Design the cover that closes the front bearing room of a 6000 rpm spindle and clamps the bearings' outer rings. Measure forward from the ring face that it presses.

- Outer ring: 62 mm outside, 57 mm inside. Inner ring: flush, 47 mm outside, turning.
- Housing: 62 mm bore to 2.5 mm, M68 × 1 thread from 4.1 mm to the block's face at 8.5 mm. An O-ring 62 × 1.5 lies between bore and thread.
- Spindle: a cone from 44.5 mm at 0 to 48 mm at 3 mm, then 48 mm.
- Shaft seal: 48 × 58 × 7.
- Flange on the spindle: 71 mm, rear face at 13.5 mm, with a groove from 57.6 to 62.6 mm, 2 mm deep, for a labyrinth.
- A brass-tipped M4 side screw at 5 mm locks the thread.
- Coolant that passes the labyrinth must get out.
- It must be tightened with the flange in place, and push the front inner ring off at overhaul.
- Yearly need: 600.

The seal must run true to the bearings. Thread, pilot and seal seat are therefore turned in one chucking, from C45, and the clamping face is ground.

The pilot is 61.97 mm, 0.03 mm under the bore. The thread starts at 3.7 mm, which squeezes the O-ring from 1.5 to 1.2 mm when the cover seats on the outer ring. About 3.8 mm of full thread engages.

The face is relieved by 0.15 mm inside 56 mm. That shield keeps grease in without touching the inner ring, and pushes the ring off when the spindle is pressed out. A rim from 58.6 to 61.6 mm stands 2 mm forward into the flange's groove, with 0.5 mm gaps.

Only 5 mm lies open between block and flange, so two opposed spanner slots, 6 mm wide and 2 mm deep, are cut into the side of the neck. A 1.8 mm hole drains the space ahead of the seal.

The model, in build123d:

```python
"""Front cover."""

from build123d import *

BLOCK_T = 37
EDGE = 0.5
MAIN_OD = 62
MAIN_B = 12
SPACER_L = 1.5
SEAT_Z = 3  # the housing's shoulder
SHOULDER_Z = SEAT_Z + 2 * MAIN_B + SPACER_L
CHAMBER_D = 56
TRACK_D, TRACK_LEAD_D, FRONT_SEAL_OD, SEAL_B = 48, 44.5, 58, 7  # lead-in to ISO 6194
COVER_D, COVER_NECK, COVER_L, COVER_SUNK = 68, 66, 13, BLOCK_T - SHOULDER_Z
COVER_LIP = 3
COVER_GLAND = 1.2
PILOT_D, PILOT_L, BORE_LEAD = MAIN_OD - 0.03, 2.5, 0.6  # the cover is centred in the bearing bore
COVER_SPIGOT = PILOT_L + COVER_GLAND
SHIELD_GAP = 0.15  # to the inner ring: keeps the grease in, and at overhaul the cover pushes that ring off
RIM_BORE, RIM_D, RIM_L, MAZE_GAP = FRONT_SEAL_OD + BORE_LEAD, 61.6, 2, 0.5  # labyrinth: the rim runs in the slinger's groove
DRAIN_D, DRAIN_AT, DRAIN_ANGLE = 1.8, 11, 220  # empties the room between labyrinth and seal
SPANNER_W, SPANNER_DEPTH, SPANNER_R = 6, 2, 1.5  # two opposed slots
UP = (Align.CENTER, Align.CENTER, Align.MIN)


def turned(*outline):
    """A solid of revolution about Z from (diameter, z) corners."""
    with BuildPart() as solid:
        with BuildSketch(Plane.XZ):
            with BuildLine():
                Polyline(*[(d / 2, z) for d, z in outline], close=True)
            make_face()
        revolve(axis=Axis.Z)
    return solid.part


def radially(d, z, angles):
    """Places on a diameter that look outward."""
    return Locations(*[Rot(Z=a) * Pos(d / 2, 0, z) * Rot(Y=90) for a in angles])


def cover_bore():
    """Shield, seal seat and rim, from the rear."""
    return [(TRACK_LEAD_D + 2 * MAZE_GAP, SHIELD_GAP), (TRACK_D + 2 * MAZE_GAP, COVER_LIP), (FRONT_SEAL_OD, COVER_LIP),
            (FRONT_SEAL_OD, COVER_LIP + SEAL_B), (RIM_BORE, COVER_LIP + SEAL_B + EDGE), (RIM_BORE, COVER_L + RIM_L)]


floor = COVER_NECK / 2 - SPANNER_DEPTH
with BuildPart() as cover:
    with Locations((0, 0, COVER_SPIGOT)):
        Cylinder(COVER_D / 2, COVER_SUNK - COVER_SPIGOT, align=UP)
        chamfer(cover.edges().filter_by(GeomType.CIRCLE), EDGE)
        Cylinder(COVER_NECK / 2, COVER_L - COVER_SPIGOT, align=UP)
    Cylinder(PILOT_D / 2, COVER_SPIGOT, align=UP)  # clamps the outer rings
    Cylinder(RIM_D / 2, COVER_L + RIM_L, align=UP)
    add(turned((0, 0), (CHAMBER_D, 0), (CHAMBER_D, SHIELD_GAP), *cover_bore(), (0, COVER_L + RIM_L)), mode=Mode.SUBTRACT)
    with radially(COVER_NECK, DRAIN_AT, [DRAIN_ANGLE]):
        Hole(DRAIN_D / 2, COVER_NECK / 2)
    with BuildSketch(*[Plane(side, z_dir=side, x_dir=(0, 0, 1)) for side in ((floor, 0), (-floor, 0))]), Locations((COVER_SUNK - SPANNER_R, 0)):
        RectangleRounded(COVER_L, SPANNER_W, SPANNER_R, align=(Align.MIN, Align.CENTER))
    extrude(amount=2 * SPANNER_DEPTH, mode=Mode.SUBTRACT)

result = cover.part
```
